- Body of a 23 g indoor quadcopter: carries everything, guards the blades, stands on the floor. 50,000 a year.
- Datum: centre of the craft, floor z = 0, nose +y; mm.
- Four motors at x, y = ±23: cans 6.0 across, backs at z 3.2, 15 long. Leads leave below, with fitted plugs 4.25 × 3.2 in section. Each lifts 0.11 N.
- Propellers 31 across; tips sweep z 19.1 to 20.4.
- Circuit board: 27 square turned 45°, underside z 18.5, ears to 21.6 from the centre. Four grommets, bore 2.8, on the x and y axes at 18.4, between z 17.3 and 20.5, under 1.4 × 5 tapping screws.
- Cover: seats at z 20.5, pressed with 10 N; two 1.3 pins reach z 17.5 at x ±4.1, y 21.1.
- Battery 17 × 7 × 30, swelling to 7.7 thick: underside z 2.4, front end y 14. Pushed in from −y with 10 N; must stay put.
- Battery lead: two wires 1.4 across, which come round the right side and are soldered into the board from below at x 5.6, y −8.3 and −5.9. A tug must not reach the solder.
- Dry rooms, light bumps.

One body has to hold motors, board and battery at almost no weight, so I mould it in one piece in PP, which is light and flexes without cracking.

- **Guards:** rings 35.2 mm across the lip with a 0.8 mm wall below it, about 1 mm from the blade tips. Their lips end at z 20.5, just above the tips. Such thin rings give under a bump, which needs a test.
- **Motors:** three ribs, 5.8 mm between them, grip each can. Three legs carry it on ledges and leave windows through which the plug passes.
- **Board:** 2.8 mm posts with 5 mm shoulders locate the grommets; 1.1 mm pilots take the screws.
- **Battery:** a 17.8 × 7.8 × 30.6 mm bay with a sprung tongue, whose barb drops behind the pack. The front stop, 0.95 × 12.4 mm at its root, sees 10 × 2 / (12.4 × 0.95² / 6) = 11 MPa.
- **Battery lead:** a comb on the bay's right wall pinches each 1.4 mm wire in a slot 1.1 mm wide at its foot. The wall grips only 1.1 mm of wire, so whether it keeps a tug off the solder needs a test.
- **Mould:** the floor is open under the tongue and shut-offs lean at least 3.2°, so no slide is needed.

The model, in FreeCAD:

```python
"""Frame."""

import math
import FreeCAD as App
import Part
from FreeCAD import Vector

MOTOR_PITCH = 46
ARM = MOTOR_PITCH / math.sqrt(2)
SHUT_OFF = math.tan(math.radians(3.2))
RING_R, MOUTH_R, THROAT_R, RING_WALL = 17.6, 16.5, 16.4, 0.8
RING_TOP, LIP_Z, THROAT_Z = 20.5, 20, 16  # heights
SPOKES = 3
SPOKE_ROWS = [(3.3, 1.9, 2.2), (5.2, 1.35, 2.0), (7.4, 1.15, 1.8), (9.6, 1.1, 1.7), (11.8, 1.1, 1.6), (13.6, 1.25, 1.6), (14.9, 1.7, 1.6), (15.9, 2.9, 1.4), (16.7, 5.2, 0.9)]
SPOKE_Z, SPOKE_RISE = 13, 3.3  # the spokes sweep up from the collar to the ring
COLLAR_BORE, COLLAR_R, COLLAR_Z, COLLAR_TOP = 5.8, 3.9, 11.5, 14.5  # the bore is taken between the ribs
LEG_W, FOOT_R, FOOT_T, RELIEF_ANGLE = 1.3, 1.4, 0.9, 78
SEAT_Z, SEAT_R = 3.2, 2.3  # a ledge on each leg carries the end cap's rim; the leads lie in the room between cap and foot
SEAT_BORE, SEAT_GRIP = 5.86, 2  # the legs grip the can again just above the seat
POST_R = 18.4
POST_D, POST_FOOT, PILOT_D = 2.8, 14.9, 1.1
SHOULDER_D, SHOULDER_Z, SHOULDER_T = 5, 17.3, 0.9
BRACE_W, STRUT_W, BRACE_H = 1, 1.3, 2.3  # height
DISH_R, DISH_RIM = 3.1, 4.8  # the braces dip under the board's ears
END_VEE, END_VEE_ANGLE, SIDE_VEE, SIDE_VEE_ANGLE = 19.4, 45, 23.3, 62
TAIL_STRUT, TAIL_DIP = 2.7, 2.1  # the tail's strut stands behind its post, clear of the catch
CELL_T = 7
CELL_Z = 2.4
BAY_W, BAY_H, BAY_L, BAY_WALL, BAY_LEAN = 17.8, 7.8, 30.6, 1.1, 0.7
MOUTH_Y, MOUTH_RAKE, FLARE, FLARE_BACK = 9.8, 5.2, 30, 10.15  # where the walls begin to flare, inside at the floor and outside
TRAY_Y, TRAY_ANGLE, LEAD_IN = (-15.8, 15.1), 27, (1.1, 0.5)  # the floor's ends narrow between the rings
STOP_Y, STOP_TOP = 14.15, 6.4
ROOF_Y, ROOF_Z, ROOF_T = (1, 6), CELL_Z + BAY_H, 1.5
WALL_TOP, WINDOW_Y, HANGER_Y = ROOF_Z + ROOF_T, 9.2, 10.1
TONGUE_W, PAD_Y, PRELOAD, BARB = 8, -15.1, 0.7, 1  # the tongue is drawn free: the cell lifts it by the preload
TAB_W, TAB_Y, TAB_Z, TAB_T, FORK_R = 9.8, -19.9, 9.9, 0.8, 3.1
COMB_Y, COMB_SLOT, COMB_H = (-8.3, -5.9), 1.1, 1.9  # two slots pinch the power lead, as a relief for the solder
MOTOR_D = 6
BOARD_FLATS = 27
BOARD_GAP = 0.5  # to the cradle's hangers, so that only the grommets carry the board

ORIGIN, AXIS = Vector(0, 0, 0), Vector(0, 0, 1)


def wire_xy(points, z=0):
    return Part.makePolygon([Vector(x, y, z) for x, y in [*points, points[0]]])


def face_xz(points):
    return Part.Face(Part.makePolygon([Vector(x, 0, z) for x, z in [*points, points[0]]]))


def face_yz(points, x=0):
    return Part.Face(Part.makePolygon([Vector(x, y, z) for y, z in [*points, points[0]]]))


def polar(shape, radius, count, start=0):
    """Copies of a shape, moved out along x and turned about the z axis."""
    moved = shape.translated(Vector(radius, 0, 0))
    return [moved.rotated(ORIGIN, AXIS, start + i * 360 / count) for i in range(count)]


def fused(shapes):
    if len(shapes) == 1:
        return shapes[0]
    return shapes[0].multiFuse(shapes[1:]).removeSplitter()


def spoke_height(r):
    first, last = SPOKE_ROWS[0][0], SPOKE_ROWS[-1][0]
    return SPOKE_Z + SPOKE_RISE * ((r - first) / (last - first)) ** 2


def bay_side(z):
    """The inner face of the cradle's wall at height z."""
    return BAY_W / 2 + (z - CELL_Z) * math.tan(math.radians(BAY_LEAN))


def leg_reliefs():
    """Three wide grooves that give the legs their draft, and let the collar spring between its ribs."""
    grip, clear = SEAT_Z + SEAT_GRIP, MOTOR_D / 2 + 0.06
    profile = face_xz([(0, SEAT_Z), (SEAT_BORE / 2, SEAT_Z), (SEAT_BORE / 2, grip), (clear, grip + 0.6), (clear + 0.08, COLLAR_TOP), (0, COLLAR_TOP)])
    relief = profile.rotated(ORIGIN, AXIS, -RELIEF_ANGLE / 2).revolve(ORIGIN, AXIS, RELIEF_ANGLE)
    return polar(relief, 0, SPOKES, 180)


def holder_legs():
    """The outline of the three legs and of the foot that they meet in; the windows between them let the motor's plug through."""
    low, high = LEG_W / 2, LEG_W / 2 + COLLAR_Z * SHUT_OFF
    leg = face_yz([(-low, 0), (low, 0), (high, COLLAR_Z), (-high, COLLAR_Z)]).extrude(Vector(-COLLAR_R - 1, 0, 0))
    foot = Part.makeCone(FOOT_R, FOOT_R + SEAT_Z * SHUT_OFF, SEAT_Z)
    collar = Part.makeCylinder(COLLAR_R + 1, COLLAR_TOP, Vector(0, 0, COLLAR_Z))
    return fused([*polar(leg, 0, SPOKES), foot, collar])


def wire_room():
    """The section of the room under the motor's end cap, from the ledge to the axis."""
    return [(SEAT_R, SEAT_Z), (SEAT_R - 0.1, FOOT_T + 0.5), (SEAT_R - 0.6, FOOT_T), (0, FOOT_T)]


def duct():
    """One guard ring with its spokes and motor holder, about the motor's axis; one spoke points to -x."""
    rows = []
    for r, width, depth in SPOKE_ROWS:
        centre = Vector(-r, 0, spoke_height(r))
        down, across = Vector(0, 0, -depth / 2), Vector(0, -width / 2, 0)
        if depth > width:
            ellipse = Part.Ellipse(centre + down, centre + across, centre)
        else:
            ellipse = Part.Ellipse(centre + across, centre - down, centre)
        rows.append(Part.Wire([ellipse.toShape()]))
    spoke = Part.makeLoft(rows, True, False, False, 8)
    bore, back = COLLAR_BORE / 2, THROAT_R + RING_WALL

    # holder
    holder = face_xz([(0, 0), (SEAT_R - 0.3, 0), (COLLAR_R - 0.8, FOOT_T - 0.1), (COLLAR_R - 0.12, SEAT_Z - 0.8), (COLLAR_R, SPOKE_Z + 0.1), (COLLAR_R - 0.05, COLLAR_TOP),
                      (bore + 0.35, COLLAR_TOP), (bore + 0.01, COLLAR_TOP - 0.8), (bore, COLLAR_Z), (bore, SEAT_Z), *wire_room()]).revolve(ORIGIN, AXIS, 360)
    holder = holder.common(holder_legs()).cut(leg_reliefs())

    # ring
    throat, mouth = Vector(THROAT_R, 0, THROAT_Z), Vector(MOUTH_R, 0, LIP_Z)
    lip, waist, foot = Vector(RING_R, 0, LIP_Z), Vector(back + 0.08, 0, LIP_Z - 1.2), Vector(back, 0, THROAT_Z)
    profile = Part.Wire([
        Part.LineSegment(throat, mouth).toShape(),
        Part.Arc(mouth, Vector((MOUTH_R + RING_R) / 2, 0, RING_TOP), lip).toShape(),
        Part.LineSegment(lip, waist).toShape(),
        Part.LineSegment(waist, foot).toShape(),
        Part.Arc(foot, Vector(back - RING_WALL / 2, 0, THROAT_Z - 0.35), throat).toShape(),
    ])
    ring = Part.Face(profile).revolve(ORIGIN, AXIS, 360)
    return fused([holder, ring, *polar(spoke, 0, SPOKES)])


def brace(width, path):
    """A drafted rib along x, whose top runs through the points x, z."""
    parts = []
    for (x, z), (next_x, next_z) in zip(path, path[1:]):
        section = face_yz([(-width / 2, z), (-width / 2 + 0.05, z - BRACE_H), (width / 2 - 0.05, z - BRACE_H), (width / 2, z)], x)
        parts.append(section.extrude(Vector(next_x - x, 0, next_z - z)))
    return fused(parts)


def strut_top(dip):
    """The top of a brace that stays low under the board's ear for that far, as x, z."""
    return [(0, SHOULDER_Z), (dip, SHOULDER_Z), (dip + DISH_RIM - DISH_R, LIP_Z)]


def mount(vee, angle, strut_at=0, dip=DISH_R):
    """A board post about its own axis, with the cross strut and the V that tie it to two rings; +x points outward."""
    out, reach = vee - POST_R, 8
    rising = lambda dip, end: [*strut_top(dip), (end, LIP_Z)]
    strut, forked = brace(STRUT_W, rising(dip, reach)), out > DISH_RIM
    leg = brace(BRACE_W, [(0, LIP_Z), (reach, LIP_Z)] if forked else rising(DISH_R - out * math.cos(math.radians(angle)), reach + 1))

    braces = [s.translated(Vector(strut_at, 0, 0)) for s in polar(strut, 0, 2, 90)]
    if forked or strut_at:
        braces.append(brace(STRUT_W, rising(DISH_R, out + 0.5) if forked else [(0, SHOULDER_Z), (strut_at, SHOULDER_Z)]))
    for side in (1, -1):
        braces.append(leg.rotated(ORIGIN, AXIS, side * angle).translated(Vector(out, 0, 0)))
    rings = [Part.makeCylinder(THROAT_R + RING_WALL / 2, RING_TOP, Vector(MOTOR_PITCH / 2 - POST_R, side * MOTOR_PITCH / 2, 0)) for side in (1, -1)]
    part = fused(braces).cut(rings)

    # post
    r, s, low = POST_D / 2, SHOULDER_D / 2, SHOULDER_Z - SHOULDER_T
    post = face_xz([(0, POST_FOOT), (r, POST_FOOT), (r + 0.05, low), (s - 0.05, low), (s, SHOULDER_Z), (r, SHOULDER_Z), (r - 0.03, RING_TOP - 0.2), (r - 0.15, RING_TOP), (0, RING_TOP)])
    part = fused([part, post.revolve(ORIGIN, AXIS, 360)])

    sink = 0.15 / math.tan(math.radians(60 / 2))
    pilot = Part.makeCylinder(PILOT_D / 2, RING_TOP)
    countersink = Part.makeCone(PILOT_D / 2, PILOT_D / 2 + 0.15, sink, Vector(0, 0, RING_TOP - sink))
    return part.cut(pilot).cut(countersink)


def mirrored(half):
    """A closed outline from its right half."""
    return [*half, *[(-x, y) for x, y in half[::-1]]]


def tray_plan(z):
    """The right edge of the floor's two ends, from tail to nose, with the corners at which the walls begin to flare."""
    up, slope = z - CELL_Z, math.tan(math.radians(TRAY_ANGLE))
    x, y = bay_side(z), MOUTH_Y + up * math.tan(math.radians(MOUTH_RAKE))
    tail, nose = TRAY_Y[0] - up * SHUT_OFF, TRAY_Y[1] + up * SHUT_OFF
    return [(x + (tail + y) * slope, tail), (x, -y), (x, y), (x - (nose - y) * slope, nose)]


def cradle_plan(z):
    """The cradle's outline at height z: floor and flared walls."""
    tail, rear, front, nose = tray_plan(z)
    way = Vector(4 * math.sin(math.radians(FLARE)), 4 * math.cos(math.radians(FLARE)), 0)
    back = Vector(bay_side(z) + BAY_WALL, FLARE_BACK, 0)
    flare = [(p.x, p.y) for p in (back, back + way, Vector(front[0], front[1], 0) + way)]
    return mirrored([tail, rear, *[(x, -y) for x, y in flare[::-1]], *flare, front, nose])


def under_roof():
    """What lies under the roof and its tongue: the floor is open there, so that the mould can form them from below."""
    sections = []
    for z in (0, ROOF_Z):
        more, wall = 0.05 + (ROOF_Z - z) * SHUT_OFF, bay_side(ROOF_Z) + 0.05 + (ROOF_Z - z) / 100
        sections.append(wire_xy(mirrored([(TONGUE_W / 2 + more, TAB_Y), (TONGUE_W / 2 + more, ROOF_Y[0] - more), (wall, ROOF_Y[0] - more), (wall, ROOF_Y[1] + more)]), z))
    return Part.makeLoft(sections, True, True)


def tongue_lines():
    """The tongue's underside, with pad, square barb and ramp, and its top, each from root to tip as y, z."""
    pad, catch = CELL_Z + CELL_T - PRELOAD, STOP_Y - BAY_L
    under = [(ROOF_Y[0], ROOF_Z), (PAD_Y + 1.2, CELL_Z + CELL_T + 0.1), (PAD_Y, pad), (catch, pad), (catch, pad - BARB), (catch - 0.3, pad - BARB), (TAB_Y, TAB_Z)]
    return under, [(ROOF_Y[0], WALL_TOP), (PAD_Y, ROOF_Z + 0.5), (TAB_Y + 1, ROOF_Z + 0.1), (TAB_Y, TAB_Z + TAB_T)]


def tongue():
    """The roof guides the cell in; its sprung tongue presses on the cell's rear end and drops behind it. Its end forks round the post, as a tab to lift."""
    under, top = tongue_lines()
    catch = STOP_Y - BAY_L
    up = Vector(0, 0, WALL_TOP)
    plan = Part.Face(wire_xy(mirrored([(TAB_W / 2, TAB_Y), (TAB_W / 2, catch - 1.5), (TONGUE_W / 2, catch - 0.3), (TONGUE_W / 2, ROOF_Y[0]),
                                       (BAY_W / 2 + BAY_WALL / 2, ROOF_Y[0]), (BAY_W / 2 + BAY_WALL / 2, ROOF_Y[1])]))).extrude(up)
    right, left = Vector(FORK_R, -POST_R, 0), Vector(-FORK_R, -POST_R, 0)
    away = Vector(0, -2 * FORK_R, 0)
    sides = Part.makePolygon([right, right + away, left + away, left])
    end = Part.Arc(left, Vector(0, FORK_R - POST_R, 0), right).toShape()
    plan = plan.cut(Part.Face(Part.Wire([*sides.Edges, end])).extrude(up))
    corners = [e for e in plan.Edges if abs(e.Length - WALL_TOP) < 0.01 and all(abs(v.Y - TAB_Y) < 0.01 for v in e.Vertexes)]
    plan = plan.makeFillet(0.5, corners)
    length = face_yz([(ROOF_Y[1], ROOF_Z), *under, *top[::-1], (ROOF_Y[1], WALL_TOP)], -BAY_W).extrude(Vector(2 * BAY_W, 0, 0))
    return plan.common(length).removeSplitter()


def side_window(side):
    """The opening between a wall's two hangers, as y, z; on the right, the comb for the power lead stands in it."""
    edge = [(-WINDOW_Y, WALL_TOP)]
    if side > 0:
        top, mouth = WALL_TOP + COMB_H, COMB_SLOT / 2 + COMB_H * SHUT_OFF
        slots = [point for y in COMB_Y for point in ((y - mouth, top), (y - COMB_SLOT / 2, WALL_TOP), (y + COMB_SLOT / 2, WALL_TOP), (y + mouth, top))]
        end = COMB_Y[1] + mouth + BAY_WALL
        edge = [(-WINDOW_Y, top + 0.5), *slots, (end, top), (end + 0.8, WALL_TOP)]
    return [(-HANGER_Y, LIP_Z), *edge, (WINDOW_Y, WALL_TOP), (HANGER_Y, LIP_Z)]


def board_room():
    """The room that the board floats in, from the posts' shoulders up; it bevels the inner corner of each hanger."""
    sections = []
    for z in (SHOULDER_Z, LIP_Z):
        flats = BOARD_FLATS + 2 * (BOARD_GAP + (z - SHOULDER_Z) * SHUT_OFF)
        corner = flats / math.sqrt(2)
        sections.append(wire_xy([(corner, 0), (0, corner), (-corner, 0), (0, -corner)], z))
    return Part.makeLoft(sections, True, True)


def cradle():
    """The cell's tray, hung from the four rings: flared walls, a floor that turns up as a stop at the nose, and a roof with the catch."""
    low, (run, drop) = CELL_Z - BAY_WALL, LEAD_IN

    bay = face_xz(mirrored([(bay_side(z), z) for z in (CELL_Z, LIP_Z)])).translated(Vector(0, -BAY_L, 0)).extrude(Vector(0, 2 * BAY_L, 0))
    length = face_yz([(-BAY_L, CELL_Z), (STOP_Y, CELL_Z), (STOP_Y + 0.05, STOP_TOP), (BAY_L, STOP_TOP), (BAY_L, LIP_Z), (-BAY_L, LIP_Z)], -BAY_W).extrude(Vector(2 * BAY_W, 0, 0))
    corner = [e for e in length.Edges if (e.CenterOfMass - Vector(0, STOP_Y, CELL_Z)).Length < 0.01]
    bay = bay.common(length.makeFillet(0.4, corner))

    part = Part.makeLoft([wire_xy(cradle_plan(z), z) for z in (low, LIP_Z)], True, True)
    part = part.cut(bay)
    part = part.cut(polar(Part.makeCone(THROAT_R + 0.5, THROAT_R + 0.25, LIP_Z), ARM, 4, 45))
    for side in (1, -1):
        part = part.cut(face_yz(side_window(side)).extrude(Vector(side * BAY_W, 0, 0)))
    part = part.cut(board_room())
    # lead-ins, where the floor begins and where it begins again
    half = BAY_W / 2 - 0.5
    for y in (TRAY_Y[0] - 0.1, ROOF_Y[1] + 0.4):
        part = part.cut(face_yz([(y, CELL_Z), (y, CELL_Z - drop), (y + run, CELL_Z)], -half).extrude(Vector(2 * half, 0, 0)))
    part = part.cut(under_roof())
    return fused([part, tongue()])


def make_frame():
    ring, side, tray = duct(), mount(SIDE_VEE, SIDE_VEE_ANGLE), cradle()
    nose, tail = mount(END_VEE, END_VEE_ANGLE), mount(END_VEE, END_VEE_ANGLE, TAIL_STRUT, TAIL_DIP)
    return fused([
        *polar(ring, ARM, 4, 45),
        *polar(side, POST_R, 2),
        *polar(nose, POST_R, 1, 90),
        *polar(tail, POST_R, 1, 270),
        tray,
    ])


result = make_frame()
Part.show(result)
```
